Inside an electric cylinder, a ring has to close the grease room above the screw's bearing and carry the buffer that catches the piston. Datum: the top face of the aluminium bearing block, 95.9 mm across.

- The block's bore is 71.98 mm. The bearing's outer ring ends 9.25 mm below the datum; its inner ring, 54 mm across, ends 2.5 mm below.
- A 40 mm screw turns through the middle.
- The buffer is a foam ring, 88 mm outside, 48 inside and 40 high, bonded on. Its underside must be 5 mm above the datum.
- In an overrun the buffer presses with 29 kN.
- The cylinder's bore around it is 96 mm.
- It runs in grease, and 180 are needed a year.

The 29 kN should go into the block's face, not the bearing. So the part is a 94 mm flange that rests on that face, with a short nose in the bore to locate it. The pressure on the aluminium is about 10 MPa.

The nose is 72.03 mm, a 0.05 mm press fit that needs no screws. It is 6 mm long and stops 3.25 mm short of the bearing's outer ring. That is within the room that the bearing's cage needs: for this bearing, a 31306, the tables ask for 68 mm of free bore up to 6.5 mm from the outer ring. So the nose is bored to 68 mm, which leaves it a 2 mm wall. A 66 mm bore would clear the inner ring, but would be 2 mm too narrow for the cage.

The flange is 8 mm thick, with a recess 3 mm deep and 88.2 mm wide that centres the buffer at the height asked. That leaves 5 mm of steel where the flange overhangs the block's bore. The nose hangs free and carries nothing, so the overhang runs from the block's 72 mm bore to the 48 mm hole. Taken as a 12 mm cantilever under 6.8 MPa, it sees about 118 MPa, which C45 carries easily. The 48 mm hole clears the screw by 4 mm all round. That gap stays open, so the ring is a shield and not a seal: its hole is narrower than the inner ring, which covers the rollers, and the space above is greased too. Every surface is round, so it is turned from bar.

The model, in build123d:

```python
"""Retainer."""

from build123d import *

BUFFER_SUNK = 3
BUFFER_PLAY = 0.2
LOW_BUFFER = (88, 48)
THRUST = dict(bore=30, od=72, t=20.75, b=19, cup=14, r=1.5, roller=9.5, n=14, angle=28.81, lean=24.4, apex=-47.05, s=61.5)  # 31306
RETAINER_D, RETAINER_T, RETAINER_NOSE, RETAINER_GRIP = 94, 8, 6, 0.05  # covers the bearing's room and holds the buffer
SEAT_GRIP = 0.02
LEAD_IN = 0.5
LOW = (Align.CENTER, Align.CENTER, Align.MIN)
CUT = Mode.SUBTRACT


def disc(d, z0, z1, mode=Mode.ADD):
    with Locations((0, 0, z0)):
        Cylinder(d / 2, z1 - z0, align=LOW, mode=mode)


def bore(d, z0, z1):
    disc(d, z0, z1, CUT)


def rims(part, *circles):
    """The round edges (d, z) about the z axis."""
    found = part.edges().filter_by(GeomType.CIRCLE)
    return [e for e in found for d, z in circles if abs(e.radius - d / 2) < 1e-3 and (e.arc_center - Vector(0, 0, z)).length < 1e-3]


THRUST_SEAT_D = THRUST["od"] - SEAT_GRIP
NOSE_D, NOSE_BORE = THRUST_SEAT_D + RETAINER_GRIP, THRUST["od"] - 4  # the bearing's cage needs 68 free

with BuildPart() as retainer:
    disc(RETAINER_D, 0, RETAINER_T)
    disc(NOSE_D, -RETAINER_NOSE, 0)
    bore(NOSE_BORE, -RETAINER_NOSE, 0)
    bore(LOW_BUFFER[1], 0, RETAINER_T)
    bore(LOW_BUFFER[0] + BUFFER_PLAY, RETAINER_T - BUFFER_SUNK, RETAINER_T)
    chamfer(rims(retainer, (RETAINER_D, RETAINER_T), (NOSE_D, -RETAINER_NOSE)), LEAD_IN)

result = retainer.part
```
